A model car's steering servo needs the arm that turns its shaft's rotation into a push on a link. Take the foot of the shaft's spline as zero height. The spline has 21 teeth, 4.8 mm over the tips and 4.35 at the roots, and ends at 2.6; a 2 x 6 mm screw with a 3.8 mm head, 1.65 high, goes into its end. The case top lies at -0.9. The link's ball must be 12.7 mm from the axis at height -0.8. It hangs on a steel stud with a 4.8 mm collar, whose seat is 4.0 mm above the ball's centre, and an M2.5 thread 5.8 mm long. The link pulls or pushes level with up to 14 N, at up to 55 °C. Nothing may stand higher than 13 mm. Output: 300,000 a year.

The ball hangs 4 mm below its seat, so 14 N also tips the stud with 56 N mm. The arm's end therefore needs a deep hold on the thread. A boss 5.2 mm across rises well above the arm and gives 5.5 mm of tapped length. A 1 mm rib ties it back to the arm.

Glass-filled nylon, injection moulded, is stiff enough and takes the thread; the hole is cored and then tapped. The mould parts at the underside of the arm's tip, which is also the stud's seat.

The hub is 8.2 mm across. Its spline socket is 0.02 mm tighter than the shaft, so there is no play. Above it a 1 mm web takes the screw, whose head sinks into a 5.2 mm recess. The arm tapers towards the boss, and a pocket from below thins its thickest part near the hub. The top of the boss is 9.8 mm above the spline's foot.

The model, in CadQuery:

```python
"""Horn. One arm along +x, with a splined hub and a ribbed boss for the ball stud.

Heights are above the horn's underside, which lies 0.1 above the foot of the shaft's spline.
Only SPLINE_TOP and HORN_Z are heights above the servo's base.
"""

import math
import cadquery as cq

DRAFT, FULL_DRAFT = 0.6, 1
SPLINE_D, SPLINE_ROOT_D, SPLINE_TEETH = 4.8, 4.35, 21  # 21-tooth micro servo spline
SPLINE_TOP = 30.3
SPLINE_PRESS = 0.02
HORN_Z, HORN_R = 27.8, 12.7
HUB_D, HUB_FOOT_D, HORN_H, HORN_CHAMFER = 8.2, 8, 5.6, 1
ARM_UNDER = 3.1
BELLY = [(2.5, 1.7), (7, 2.3), (7.8, 2.6), (8.3, ARM_UNDER)]
BELLY_POCKET = (5.6, 2.4, 4.2)  # place, diameter, top
BOSS_D, BOSS_SHOULDER, BOSS_COLLAR_D, BOSS_COLLAR_Z, BOSS_TOP = 5.2, 8.7, 4.4, 9.1, 9.7
BOSS_BORE_D, BOSS_BORE_DEPTH, BOSS_BLEND = 2.7, 1.1, 1
RIB_T, RIB_START, RIB_TOP = 1, 5.5, 7.6
PAD_X, PAD_D, PAD_H = 4, 2.4, 0.15
HORN_RECESS_D, HORN_WEB, HORN_HOLE_D = 5.2, 1, 2.2
STUD_THREAD_D = 2.5


def polar(radius, degrees):
    return radius * math.cos(math.radians(degrees)), radius * math.sin(math.radians(degrees))


def lean(height, degrees):
    return height * math.tan(math.radians(degrees))


def spline_outline(first_tooth, press=0):
    step = 360 / SPLINE_TEETH
    tip_r, root_r = (SPLINE_D - press) / 2, (SPLINE_ROOT_D - press) / 2
    corners = [(root_r, -0.4), (tip_r, -0.1), (tip_r, 0.1), (root_r, 0.4)]
    points = [polar(r, first_tooth + (k + share) * step) for k in range(SPLINE_TEETH) for r, share in corners]
    return cq.Workplane("XY").polyline(points).close()


def arm_outline(z, inset=0):
    """The horn in plan at level z: the hub, and two tangents that run into the tip boss."""
    hub_r, tip_r = HUB_D / 2 - inset, BOSS_D / 2 - 0.1 - inset
    slant = math.degrees(math.asin((hub_r - tip_r) / HORN_R))
    hub_x, hub_y = polar(hub_r, 90 - slant)
    x, y = polar(tip_r, 90 - slant)
    return (
        cq.Workplane("XY", origin=(0, 0, z))
        .moveTo(hub_x, hub_y)
        .threePointArc((-hub_r, 0), (hub_x, -hub_y))
        .lineTo(HORN_R + x, -y)
        .lineTo(HORN_R + x, y)
        .close()
    )


socket = SPLINE_TOP - HORN_Z
side_top = HORN_H - HORN_CHAMFER
inset = lean(side_top - ARM_UNDER, FULL_DRAFT)
boss_r = BOSS_D / 2

belly = (
    cq.Workplane("XZ")
    .polyline([(BELLY[0][0], 0), (2 * HORN_R, 0), (2 * HORN_R, ARM_UNDER), *BELLY[::-1]])
    .close()
    .extrude(HUB_D, both=True)
)
horn = (
    arm_outline(ARM_UNDER)
    .extrude(BELLY[0][1] - ARM_UNDER, taper=FULL_DRAFT)
    .cut(belly)
    .union(arm_outline(ARM_UNDER).extrude(side_top - ARM_UNDER, taper=FULL_DRAFT))
    .union(arm_outline(side_top, inset).extrude(HORN_CHAMFER + BOSS_BLEND, taper=45))
)

# The flat top sweeps up into the boss
blend = (
    cq.Workplane("XZ", origin=(HORN_R, 0, 0))
    .moveTo(boss_r + BOSS_BLEND, HORN_H)
    .radiusArc((boss_r - 0.15, HORN_H + BOSS_BLEND), 1.2 * BOSS_BLEND)
    .lineTo(boss_r - 0.15, BOSS_TOP)
    .lineTo(2 * HORN_R, BOSS_TOP)
    .lineTo(2 * HORN_R, HORN_H)
    .close()
    .revolve(360, (0, 0), (0, 1))
)
foot = cq.Solid.makeCone(HUB_FOOT_D / 2 - lean(ARM_UNDER, FULL_DRAFT), HUB_FOOT_D / 2, ARM_UNDER)
horn = horn.cut(blend).union(cq.Workplane(obj=foot))

# Tip boss with its collar
boss = (
    cq.Workplane("XZ", origin=(HORN_R, 0, 0))
    .polyline([
        (0, ARM_UNDER),
        (boss_r, ARM_UNDER),
        (boss_r - lean(BOSS_SHOULDER - ARM_UNDER, DRAFT), BOSS_SHOULDER),
        (BOSS_COLLAR_D / 2, BOSS_COLLAR_Z),
        (BOSS_COLLAR_D / 2 - 0.05, BOSS_TOP),
        (0, BOSS_TOP),
    ])
    .close()
    .revolve(360, (0, 0), (0, 1))
)
rib = (
    cq.Workplane("XZ")
    .polyline([
        (RIB_START, HORN_H),
        (HORN_R - boss_r + 0.3, HORN_H),
        (HORN_R - boss_r + 0.3, RIB_TOP),
        (HORN_R - boss_r - 0.3, RIB_TOP),
    ])
    .close()
    .extrude(RIB_T / 2, both=True)
)
pad = cq.Workplane("XY", origin=(PAD_X, 0, HORN_H)).circle(PAD_D / 2).extrude(PAD_H)
horn = horn.union(boss).union(rib).union(pad)

# Coring under the arm
pocket = cq.Solid.makeCone(
    BELLY_POCKET[1] / 2,
    BELLY_POCKET[1] / 2 - 0.1,
    BELLY_POCKET[2] - BELLY[0][1],
    pnt=cq.Vector(BELLY_POCKET[0], 0, BELLY[0][1]),
)
horn = horn.cut(cq.Workplane(obj=pocket))

# Spline socket with its lead-in, and the screw's recess
lead_in = cq.Solid.makeCone(SPLINE_D / 2 + 0.15, SPLINE_ROOT_D / 2 - 0.05, 0.4)
recess = cq.Solid.makeCone(
    HORN_RECESS_D / 2 - 0.05,
    HORN_RECESS_D / 2,
    HORN_H + PAD_H - socket - HORN_WEB,
    pnt=cq.Vector(0, 0, socket + HORN_WEB),
)
horn = (
    horn.cut(spline_outline(0, SPLINE_PRESS).extrude(socket))
    .cut(cq.Workplane(obj=lead_in))
    .cut(cq.Workplane(obj=recess))
    .faces(">Z")
    .workplane(origin=(0, 0, 0))
    .hole(HORN_HOLE_D)
    .faces(">Z")
    .workplane(origin=(HORN_R, 0, 0))
    .cboreHole(STUD_THREAD_D, BOSS_BORE_D, BOSS_BORE_DEPTH)
)

result = horn
```
